A welding positioner's frame has two upright side plates, 20 mm thick, whose free top edges can bow sideways when the machine is lifted or someone steps on the cover that rests on them. Each edge needs bracing on its inner face, from the rear wall to where the edge ends 673 mm further forward, without rising above the edge. Tubes under the cover end 17 mm from the plate's inner face and must still drop in freely. That makes 300 a year, painted with the frame.

The bracing only has to make the edge thicker, so a length of flat bar is enough: S235, 15 x 40 mm, sawn square at 673 mm and welded along the plate. It needs no holes and no bending.

Standing 40 mm high against the plate, the bar brings the edge to 35 mm thick. If the welds make the two act as one, that strip is (35 / 20)³ = 5.4 times as stiff sideways.

The 15 mm width leaves 2 mm to the ends of the cover's tubes. The bar's top is flush with the plate's, so the cover rests on 35 mm instead of 20.

CAD program (CadQuery, mm):

```python
"""Stiffener. Its rear end, at the rear wall, is on x = 0, its top on z = 0 and the middle of its width on y = 0.

AXIS_Z, DECK_Z and the x values below are the machine's: z from the floor, x forward from the axis about which its table tilts.
"""

from math import cos, radians, sin
import cadquery as cq

AXIS_Z = 769  # height of the tilt axis
REAR_X = -885
DECK_Z = 805
STIFFENER_W, STIFFENER_H = 15, 40
WALL_T = 8  # rear wall
SLOPE = 45  # degrees; ahead of its top edge the side plate slopes down, and carries a pad for the tilt bearing
PAD_T = 30
UCP216_H = 88.9  # from the tilt bearing's foot to its axis
PAD_BOTTOM = -UCP216_H - PAD_T  # where the plate's slope lies, measured from the tilt axis square to the slope
SHOULDER_X = (PAD_BOTTOM - (DECK_Z - AXIS_Z) * cos(radians(SLOPE))) / sin(radians(SLOPE))  # where the plate's top edge ends and the slope begins

result = cq.Workplane("XY", origin=(0, 0, -STIFFENER_H)).box(
    SHOULDER_X - REAR_X - WALL_T, STIFFENER_W, STIFFENER_H, centered=(False, True, False)
)
```
